- Base for a vehicle's power units, 10.5 kg in all, wired on the bench and lowered in as one.
- Datum: plate centre. It lies on two 60 mm wide beams at y = ±225, with M8 threads at (±320, ±225).
- Units have 3 mm feet for M4 x 10 screws, at y: x, x
  - 278: -92, 92
  - 195: -157, -43, -12, 132
  - 190: -287, -183
  - 150: 163, 297
  - 90: -272, -28
  - 40: 1, 95
  - 30: 118, 342
  - -140: 83, 297
  - -157 and -299: -297, -153
  - -195: -132, 12
- Busbar posts, M6 studs 8 mm long: (-295, -110), (15, -110).
- Units stay within x = ±349 and y = ±313.
- A 600 W converter warms it. Vibration. 30 a year.

Everything is screwed on from above, and some feet stand at the beams' edges, where no nut would fit. So the plate holds the threads itself. An M4 x 10 screw passes a 3 mm foot and goes 7 mm into the plate. At 8 mm thick, nothing comes out below, and the busbar's 8 mm studs also end flush.

I use aluminium 6061-T6. It taps well, spreads the converter's heat, and weighs about 10 kg where steel would weigh nearly 29. That matters for a plate that is lowered in with everything on it.

The outline is 720 x 640 mm with 8 mm corner radii, which takes in every unit with 7 mm or more to spare. It is laser-cut flat, then drilled and tapped: 24 holes for M4, two for M6. Four 9 mm holes take the M8 screws into the beams, with room for the scatter of a welded frame.

The model, in CadQuery:

```python
"""Power plate."""

import cadquery as cq

CLEAR = {3: 3.4, 4: 4.5, 5: 5.5, 6: 6.6, 8: 9, 10: 11, 12: 13.5, 16: 17.5, 20: 22, 24: 26}  # ISO 273 clearance holes
PLATE_T = 8
EAR_W = 14
POWER_PLATE = (720, 640)
POWER_SCREWS = (640, 450)
POWER_UNITS = {  # size, place on the plate, sockets across and up
    "Main fuse": ((120, 50, 50), (230, 150), (2, 1)),
    "Main contactor": ((210, 80, 75), (230, 30), (5, 1)),
    "Charge fuse": ((100, 50, 50), (-100, 195), (2, 1)),
    "Charge contactor": ((130, 80, 75), (60, 195), (3, 1)),
    "Control fuse": ((80, 40, 40), (48, 40), (2, 1)),
    "Branch fuses": ((230, 60, 50), (-150, 90), (5, 1)),
    "Converter": ((200, 120, 60), (190, -140), (4, 1)),
    "Brake relay": ((130, 70, 75), (-60, -195), (3, 1)),
    "Diode module": ((90, 80, 50), (-235, 190), (2, 2)),
    "Standby battery": ((130, 170, 100), (-225, -228), (2, 1)),
    "Release relay": ((170, 70, 75), (0, 278), (4, 1)),
}
BUSBAR_AT = (-140, -110)
BUSBAR_POSTS = 310


def corners(size, at=(0, 0)):
    return [(at[0] + i * size[0] / 2, at[1] + j * size[1] / 2) for i in (-1, 1) for j in (-1, 1)]


def pair(pitch, at=(0, 0)):
    return [(at[0] + s * pitch / 2, at[1]) for s in (-1, 1)]


def ear_holes(size, at=(0, 0)):
    """A cased unit has a screw at each end, or at each corner if it is a large one."""
    return corners((size[0] + EAR_W, size[1] - 2 * EAR_W), at) if size[1] > 150 else pair(size[0] + EAR_W, at)


def unit_ears(units):
    return [p for size, at, _ in units.values() for p in ear_holes(size, at)]


size = POWER_PLATE
screws = POWER_SCREWS
thread = 8
taps = [(unit_ears(POWER_UNITS), 4), (pair(BUSBAR_POSTS, BUSBAR_AT), 6)]

plate = (
    cq.Workplane("XY")
    .box(*size, PLATE_T, centered=(True, True, False))
    .edges("|Z")
    .fillet(8)
    .faces(">Z")
    .workplane(origin=(0, 0, PLATE_T))
    .pushPoints(corners(screws))
    .hole(CLEAR[thread])
)
for points, d in taps:
    plate = plate.faces(">Z").workplane(origin=(0, 0, PLATE_T)).pushPoints(points).hole(d)

result = plate
```
